Please design the lid over the electronics of a small servo that lives in a splashed, hot engine bay.

It sits on a case 40.5 x 20 mm outside; take the rim as z 0 and measure x and y from its centre. The case has a tongue inside its rim, 0.4 wide and standing 0.1 above it, which follows the 37.3 x 17 mm room and passes inboard of the screws. Round the tongue runs a register, 39.4 x 19 mm and 0.5 deep. An oval rubber ring, 0.5 wide and 0.8 high, lies in it against the tongue, and its corners are free to locate the lid. Four M2 pan-head screws at (±17.6, ±7.4), heads 3.5 x 1.3, seat at z 6 and pull 125 N each. No head may stand out.

Inside, a board 16.2 mm wide has its top at z 4.4 and needs holding down near x 13.4. Motor terminals reach z 5.6. A rubber grommet leaves through the +x end wall, its axis at z 1.7; its neck is 5 mm wide and rises 1.4 above that axis. Height is free up to z 12. We build 1,500 a year.

The lid must stay tight under four screws in a hot bay, so I mould it in PBT-GF30, gated in the middle of the top.

It rises 7.6 mm above the rim with a 1.4 mm roof, which clears the terminals by 0.6. At each corner a solid column runs from the screw head to a pad in the case's register. The pads seat hard, so the screws load plastic on plastic and the ring is squeezed only to its groove. Under each head the pressure is 125 N / 5.8 mm², about 21 MPa. The heads lie in open corner recesses, 0.3 mm below the top.

Two ribs come down to 0.2 mm above the board and keep it from lifting. The grommet's notch is 4.8 mm wide at its top, so it squeezes the 5 mm neck by 0.1 a side, and it widens toward the rim by half a degree a side so that it leaves the mould. At the rim it is still only 4.85 mm wide, so the soft neck is pressed in. Outer walls have half a degree of draft.

CAD program (build123d, mm):

```python
"""Cap. Moulded lid; z = 0 is the case's rim."""

import math
from build123d import *

CASE_L, CASE_W, CASE_R = 40.5, 20, 0.8
SEAM_Z, SEAM_GAP, SEAM_EDGE = 36, 0.1, 0.15
TOP_Z = 43.6
DRAFT = 0.5
ROOM_L, ROOM_W, ROOM_R, FLOOR_R = 37.3, 17, 0.5, 0.4  # inside of cap and case
SPIGOT_L, SPIGOT_W, SPIGOT_R = 39.1, 18.7, 1.7  # outer bounds of the screw pads, 0.15 inside the case's register
TONGUE_W, GROOVE_W, GROOVE_DEPTH = 0.4, 0.6, 0.6  # tongue and screw pads seat hard and squeeze the ring by a quarter
SCREW_X, SCREW_Y = 17.6, 7.4
SCREW_SEAT_Z = 42
SCREW_CLEAR = 2.2
CORNER_R = 2.5
CORNERS = [(sx * SCREW_X, sy * SCREW_Y) for sx, sy in ((-1, -1), (1, -1), (1, 1), (-1, 1))]
BEVEL_W, BEVEL_H = 1.2, 1
RECESS_R, RECESS_DEPTH, HEAD_SEAT_D = 2, 1.3, 3.8
GATE_MARK_D, GATE_MARK_DEPTH, GATE_D = 2.4, 0.25, 1.2
CAP_ROOF = 1.4
DECK_Z = 20.9
DECK_T = 2
MOTOR_L = 16.5
MOTOR_Z = DECK_Z + DECK_T
BOARD_T = 1
BOARD_Z = MOTOR_Z + MOTOR_L
POST_X, POST_Y, POST_T, POST_PLAY = 13.4, 6.8, 1.2, 0.2  # ribs of case and cap that hold the board's free end
GROMMET_Z = 37.7
NOTCH_W = 4.8
NOTCH_TOP = 1.3
ABOVE = (Align.CENTER, Align.CENTER, Align.MIN)


def corner_outline(radius, reach=4):
    """The four corners, each rounded about its case screw and open outward."""
    with BuildSketch(mode=Mode.PRIVATE) as outline:
        with GridLocations(2 * SCREW_X + reach, 2 * SCREW_Y + reach, 2, 2):
            RectangleRounded(reach + 2 * radius, reach + 2 * radius, radius)
    return outline.sketch


def room_outline(grow=0):
    """The inside of cap and case, between the four screw bosses; grown, the lines of the seal round it."""
    length, width = ROOM_L + 2 * grow, ROOM_W + 2 * grow
    with BuildSketch(mode=Mode.PRIVATE) as outline:
        Rectangle(length, width)
        add(corner_outline(CORNER_R - grow), mode=Mode.SUBTRACT)
        fillet([v for v in outline.vertices() if abs(v.X) > length / 2 - 0.01 or abs(v.Y) > width / 2 - 0.01], ROOM_R + grow)
    return outline.sketch


def case_outline():
    with BuildSketch(mode=Mode.PRIVATE) as outline:
        RectangleRounded(CASE_L, CASE_W, CASE_R)
    return outline.sketch


def rib_outline(side, outer=(ROOM_W + TONGUE_W) / 2):
    """A rib on one side wall, under or over the board's edge."""
    with BuildSketch(mode=Mode.PRIVATE) as outline:
        with Locations((POST_X, side * (POST_Y + outer) / 2)):
            Rectangle(POST_T, outer - POST_Y)
    return outline.sketch


def spigot_outline(play=0):
    with BuildSketch(mode=Mode.PRIVATE) as outline:
        RectangleRounded(SPIGOT_L + 2 * play, SPIGOT_W + 2 * play, SPIGOT_R + play)
    return outline.sketch


def pad_outline():
    """A pad round each screw, outside the gasket."""
    with BuildSketch(mode=Mode.PRIVATE) as outline:
        add(spigot_outline())
        add(corner_outline(CORNER_R - TONGUE_W - GROOVE_W), mode=Mode.INTERSECT)
    return outline.sketch


def tapered(outline, start, end, angle=DRAFT):
    """An outline drawn from one height to another, narrowing on the way by the mould's draft."""
    with BuildPart(mode=Mode.PRIVATE) as prism:
        with BuildSketch(Plane.XY.offset(start)):
            add(outline)
        extrude(amount=end - start)
        sides = prism.faces().filter_by(lambda f: f.bounding_box().size.Z > 0.01)
        draft(sides, Plane(origin=(0, 0, start), z_dir=(0, 0, end - start)), angle)
    return prism.part


def room(mouth, floor):
    """A moulded hollow, drafted from its mouth and rounded at its floor."""
    with BuildPart(mode=Mode.PRIVATE) as hollow:
        add(tapered(room_outline(), mouth, floor))
        fillet(hollow.edges().group_by(Axis.Z)[0 if floor < mouth else -1], FLOOR_R)
    return hollow.part


def grommet_notch():
    """The opening in the cap's end wall, widening toward the rim."""
    top = GROMMET_Z + NOTCH_TOP - SEAM_Z
    flare = top * math.tan(math.radians(DRAFT))
    with BuildPart(mode=Mode.PRIVATE) as notch:
        with BuildSketch(Plane.YZ.offset(ROOM_L / 2 - ROOM_R)):
            Polygon((-NOTCH_W / 2, top), (-NOTCH_W / 2 - flare, 0), (NOTCH_W / 2 + flare, 0), (NOTCH_W / 2, top), align=None)
        extrude(amount=(CASE_L - ROOM_L) / 2 + ROOM_R)
    return notch.part


top, seat = TOP_Z - SEAM_Z, SCREW_SEAT_Z - SEAM_Z
with BuildPart() as cap:
    add(tapered(case_outline(), SEAM_GAP, top))
    chamfer(cap.edges().group_by(Axis.Z)[0], SEAM_EDGE)
    for plane, length in ((Plane.XZ, CASE_L), (Plane.YZ, CASE_W)):  # bevel all round
        with BuildSketch(plane):
            Polygon((length / 2 - BEVEL_W, top), (length / 2, top - BEVEL_H), (length / 2, top), align=None)
            mirror(about=Plane.YZ)
        extrude(amount=CASE_L, both=True, mode=Mode.SUBTRACT)
    with BuildSketch(Plane.XY.offset(top - RECESS_DEPTH)):
        add(corner_outline(RECESS_R))
    extrude(amount=RECESS_DEPTH, mode=Mode.SUBTRACT)
    with BuildSketch(Plane.XY.offset(top)):  # gate mark
        Circle(GATE_MARK_D / 2)
        Circle(GATE_D / 2, mode=Mode.SUBTRACT)
    extrude(amount=-GATE_MARK_DEPTH, mode=Mode.SUBTRACT)
    with BuildSketch(Plane.XY.offset(SEAM_GAP)):  # pads that seat and locate in the case's rim
        add(pad_outline())
    extrude(amount=-GROOVE_DEPTH)
    add(room(SEAM_GAP, top - CAP_ROOF), mode=Mode.SUBTRACT)
    for side in (-1, 1):  # ribs over the board
        add(tapered(rib_outline(side), BOARD_Z + BOARD_T + POST_PLAY - SEAM_Z, top - CAP_ROOF, -DRAFT))
    add(grommet_notch(), mode=Mode.SUBTRACT)
    with Locations(*[(x, y, seat) for x, y in CORNERS]):
        Cylinder(HEAD_SEAT_D / 2, top - seat, align=ABOVE, mode=Mode.SUBTRACT)
        Hole(SCREW_CLEAR / 2, top)

result = cap.part
```
